This winding measures the current in one pole of a circuit breaker, from normal load up to faults of 4 kA.

It goes on a plastic ring, 27 x 16 mm outside with a 20 x 9 mm opening, 6 mm thick, which surrounds a strap of 16 x 5 mm. Once wound, the ring slides over an insulating tunnel of 18.6 x 7.6 mm. An iron core lies against one face of it.

- Signal: about 0.25 mV per ampere at 50 Hz.
- Linear over the whole range.
- The winding may add no more than 0.6 mm to any face of the ring.
- The leads leave from one face, above the strap.
- It is potted after fitting, and 180,000 are needed a year.

Linearity up to 4 kA rules out an iron core, which would saturate. The winding is a Rogowski coil: fine copper wire around a plastic ring, with only air and plastic inside.

The signal sets the turns. The mean turn encloses about 26 mm², and the ring's mean length is about 66 mm. With 1,700 turns, µ0 x 1,700 x 26 mm² x 314 / 66 mm gives 0.26 mV per ampere.

Enamelled 0.1 mm wire fits these turns in about four layers at the inner edge, where space is shortest. The layer is 0.5 mm thick all round, so the wound ring measures 28 x 17 x 7 mm with a 19 x 8 mm opening, 0.2 mm clear of the tunnel on each side. A small notch in one face, above the strap, leaves room for the leads.

The model, in CadQuery:

```python
"""Sense winding. An air-cored (Rogowski) coil measures the current and cannot saturate: 0.25 mV an ampere at 50 Hz. The iron core beside it serves another coil, which powers the breaker's electronics.

Drawn lying flat: the strap runs along z, and +y is above it."""

import cadquery as cq

DRAFT = 0.5
LOAD_T = 5
NECK_W = 16
SENSE_L = 7
SENSE_BUILD = 0.5


def round_strap(more, r):
    return cq.Sketch().rect(NECK_W + 2 * more, LOAD_T + 2 * more).vertices().fillet(r)


def make_sense_former():
    middle = cq.Workplane("XY", origin=(0, 0, SENSE_L / 2))
    height = SENSE_L / 2 - SENSE_BUILD
    outside = middle.placeSketch(round_strap(6 - SENSE_BUILD, 5)).extrude(height, taper=DRAFT)
    opening = middle.placeSketch(round_strap(1.5 + SENSE_BUILD, 1.5)).extrude(height, taper=-DRAFT)
    return outside.cut(opening).mirror("XY", (0, 0, SENSE_L / 2), union=True)


winding = cq.Workplane("XY").placeSketch(round_strap(6, 5 + SENSE_BUILD)).extrude(SENSE_L)
opening = cq.Workplane("XY").placeSketch(round_strap(1.5, 1.5 - SENSE_BUILD)).extrude(SENSE_L)
leads = cq.Workplane("XY", origin=(2, LOAD_T / 2 + 3, SENSE_L / 2)).box(1.5, 1.5, SENSE_L / 2, centered=False)

winding = winding.cut(opening).cut(make_sense_former())
winding = winding.cut(leads)  # its leads come out here

result = winding
```
